A 7.2 kg battery pack, 131 wide, 220 long and 165 mm high, must slide into a guided cart from the side and stay put without tools. From the middle of its underside, with y toward the far end: the deck is 79.5 mm below; the body's sill is at y = −200 and 3.5 mm lower than the pack. The far end has two 8 mm pins at x = ±53, 12 mm up and 12 mm long, the last 4 mm tapering to 4 mm across; the near end has a 2 mm ear with holes for M6 thumb screws at (±36, −124). Other equipment begins 76 mm to one side. Allow for a 100 N shove as the pack goes home. 150 a year, dry.

The pack needs a smooth floor just above sill height, guides at its sides and a stop at the end. One folded sheet on two legs gives all of that. Galvanised 1.5 mm steel needs no coating, which a sliding pack would scratch off.

The channel is 137 mm wide with 16 mm lips, leaving 1.5 mm each side of the pack. At the far end two tabs, 21 mm wide, have 9 mm holes that take the pins; at the near end two M6 clinch nuts take the thumb screws.

The legs are 76 mm wide, with feet turned inward. The shove bends them their weak way: 50 N each over 78 mm, held at both ends, is 2 N m on 28.5 mm³, or 68 MPa. Each foot has two 5.5 mm holes, with 12 mm holes in the floor above for the driver. An 84 × 170 mm window saves 0.17 kg. Small slots beside the leg bends let them fold cleanly.

The model, in build123d:

```python
"""Battery tray."""

import math
from functools import cache
from build123d import *

PAN_T = 2.5
CASTOR_H = 95
UNDER_Z = CASTOR_H
DECK_Z = UNDER_Z + PAN_T  # top of the deck, above the ground
CLEAR = {3: 3.4, 4: 4.5, 5: 5.5, 6: 6.6, 8: 9}  # clearance holes
CLINCH = {4: (5.4, 7.9, 2), 5: (6.4, 8.7, 2), 6: (8.7, 11, 4)}  # clinch nuts: hole, body, height
BATTERY_Z = 177
BATTERY_SIZE = (131, 220, 165)
BATTERY_SCREWS = [(x, -124) for x in (-36, 36)]
BATTERY_PIN_D = 8
BATTERY_PINS = [(x, 12) for x in (-53, 53)]
CRADLE_T, CRADLE_LIP, CRADLE_NEAR, CRADLE_WINDOW, STOP_TAB = 1.5, 16, -142, (84, 170), (21, 25)
LEG_W, LEG_FOOT, LEG_RELIEF = 76, 24, 4.5
CRADLE_L, CRADLE_FAR = BATTERY_SIZE[0] + 4 * CRADLE_T, BATTERY_SIZE[1] / 2 + 2 * CRADLE_T
CRADLE_SCREWS = [(x, y) for x in (-18, 18) for y in (CRADLE_NEAR + 15, CRADLE_FAR - 15)]
IN = Rot(90, 0, 0)


def rod(d, z0, z1, mode=Mode.ADD):
    with Locations((0, 0, (z0 + z1) / 2)):
        Cylinder(d / 2, abs(z1 - z0), mode=mode)


def bore(d, z0, z1):
    rod(d, z0, z1, Mode.SUBTRACT)


def holes(d, places, z0, z1):
    with Locations(*places):
        bore(d, z0, z1)


def folded(line, t, plane):
    """Section of a sheet that lies to the left of the line, bent to an inner radius of its thickness."""
    near = [Vector(*p) for p in line]
    lefts = [Vector(0, 0, 1).cross(b - a).normalized() for a, b in zip(near, near[1:])]
    mitres = [lefts[0], *((a + b) / (1 + a.dot(b)) for a, b in zip(lefts, lefts[1:])), lefts[-1]]
    far = [p + m * t for p, m in zip(near, mitres)]
    with BuildSketch(plane) as sketch:
        Polygon(*near, *reversed(far), align=None)
        for p, q, a, b in zip(near[1:], far[1:], lefts, lefts[1:]):
            outer, inner = (p, q) if a.cross(b).Z > 0 else (q, p)
            fillet(sketch.vertices().sort_by_distance(outer)[0], 2 * t)
            fillet(sketch.vertices().sort_by_distance(inner)[0], t)
    return sketch.sketch


def channel(width, height, t, plane):
    """A U with its outside on the plane's X axis; a negative height opens it downward."""
    half = math.copysign(width / 2, height)
    return folded([(-half, height), (-half, 0), (half, 0), (half, height)], t, plane)


@cache
def make_battery_tray():
    """A slide on two legs, 3.5 mm above the sill; the pack lies on Z = 0, and its pins enter the two tabs at the far end."""
    t, deck = CRADLE_T, DECK_Z - BATTERY_Z
    near, far = CRADLE_NEAR, CRADLE_FAR
    legs = [(far - LEG_FOOT, deck), (far, deck), (far, 0), (near, 0), (near, deck), (near + LEG_FOOT, deck)]
    with BuildPart() as part:
        extrude(Pos(0, near + 2 * t, -t) * channel(CRADLE_L, CRADLE_LIP, t, Plane.XZ), far - near - 4 * t, dir=(0, 1, 0))
        extrude(folded(legs, t, Plane.YZ), LEG_W / 2, both=True)
        for x, _ in BATTERY_PINS:
            extrude(folded([(far - 3 * t, -t), (far, -t), (far, STOP_TAB[1])], t, Plane.YZ.offset(x)), STOP_TAB[0] / 2, both=True)
        with Locations(IN):
            holes(CLEAR[BATTERY_PIN_D], BATTERY_PINS, -far, t - far)
        with BuildSketch():
            RectangleRounded(*CRADLE_WINDOW, 12)
            with Locations(*[(way * (LEG_W + LEG_RELIEF) / 2, y) for way in (-1, 1) for y in (near + 2 * t, far - 2 * t)]):
                SlotCenterToCenter(2 * t, LEG_RELIEF, rotation=90)
        extrude(amount=-t, mode=Mode.SUBTRACT)
        holes(CLINCH[6][0], BATTERY_SCREWS, -t, 0)
        holes(CLEAR[5], CRADLE_SCREWS, deck, deck + t)
        holes(12, CRADLE_SCREWS, -t, 0)  # for the driver
    return part.part


result = make_battery_tray()
```
